Paint and air hoses, in a braided sleeve of 42 mm, run through a steel tube in a robot's wrist. The tube turns round them, and they twist and slide a little at every stroke. Please design a lining that keeps them from wearing.

From the tube's rear end, the bore is 57 mm for the first 12 mm and 54 mm after that. A guide ring fills the first 10 mm and is pinned there. A sleeve of 48 mm bore begins at 150 mm, and the lining must not press on it. The lining has to stay in place without glue, and come out to the rear for replacement.

Solvent may drip inside. There is no load but the rubbing of the hoses. One for each robot makes 150 a year.

Low friction without grease, and resistance to solvents, point to PTFE. Plain PTFE is not safe here, though: the hoses' rubbing charges it, and a spark could light the solvent's vapour. The bore has about 218 cm² of surface, where some 100 cm² is the usual limit for an insulating plastic among such vapours. So the liner is of a conductive, carbon-filled PTFE, with less than 100 megohms from the liner's bore to the steel tube, which must itself be earthed. The liner lies on the tube's steel and needs no wire, but the tube's bore must stay bare, without paint. The tube's own way to earth leads through greased gears and bearings, so the resistance from the liner's bore to the robot's earth is measured in the finished wrist, at rest and turning. For 150 pieces a year it is turned from tube, with no tool to pay for.

The liner is 53.8 mm outside, so it slides into the 54 mm bore by hand, and 50 mm inside. That leaves a wall of 1.9 mm to wear and 4 mm of room round the braided sleeve, which can twist without jamming.

A flange at the rear, 56.8 mm across and 2 mm thick, fills the gap between the guide ring and the step in the tube. It holds the liner lengthwise without glue or a screw in the hoses' way. With the guide ring out, the liner pulls out to the rear.

It is 139 mm long and ends 1 mm before the next sleeve, so it can't push on it. Both mouths of the bore are chamfered by 0.5 mm, so that the braid doesn't catch.

The model, in FreeCAD:

```python
"""Hose liner, of conductive, carbon-filled PTFE. z = 0 is where two of the wrist's axes cross; the tube's rear end lies at z = -185, and +z points to the front."""

import FreeCAD as App
import Part
from FreeCAD import Vector

FOREARM = 1310
LEAD_IN = 0.5
SPIGOT_FROM = 1085
BORE = 54
LINER_ID = 50
BEND_TO = 35


def section(points):
    """The half section (radius, z) of a turned piece."""
    corners = [Vector(r, 0, z) for r, z in points]
    return Part.Face(Part.makePolygon(corners + corners[:1]))


def from_crossing(z):
    return z - FOREARM


TUBE6_FROM = from_crossing(SPIGOT_FROM + 40)
GUIDE_T, GUIDE_D, LINER_FLANGE = 10, 57, 2


def liner_section():
    """Its flange is shut in between the guide ring and the tube's shoulder."""
    z0, z1, r = TUBE6_FROM + GUIDE_T, -BEND_TO - 1, BORE / 2 - 0.1
    return [
        (GUIDE_D / 2 - 0.1, z0),
        (GUIDE_D / 2 - 0.1, z0 + LINER_FLANGE),
        (r, z0 + LINER_FLANGE),
        (r, z1 - LEAD_IN),
        (r - LEAD_IN, z1),
        (LINER_ID / 2 + LEAD_IN, z1),
        (LINER_ID / 2, z1 - LEAD_IN),
        (LINER_ID / 2, z0 + LEAD_IN),
        (LINER_ID / 2 + LEAD_IN, z0),
    ]


points = liner_section()

result = section(points).revolve(Vector(0, 0, 0), Vector(0, 0, 1), 360)
Part.show(result)
```
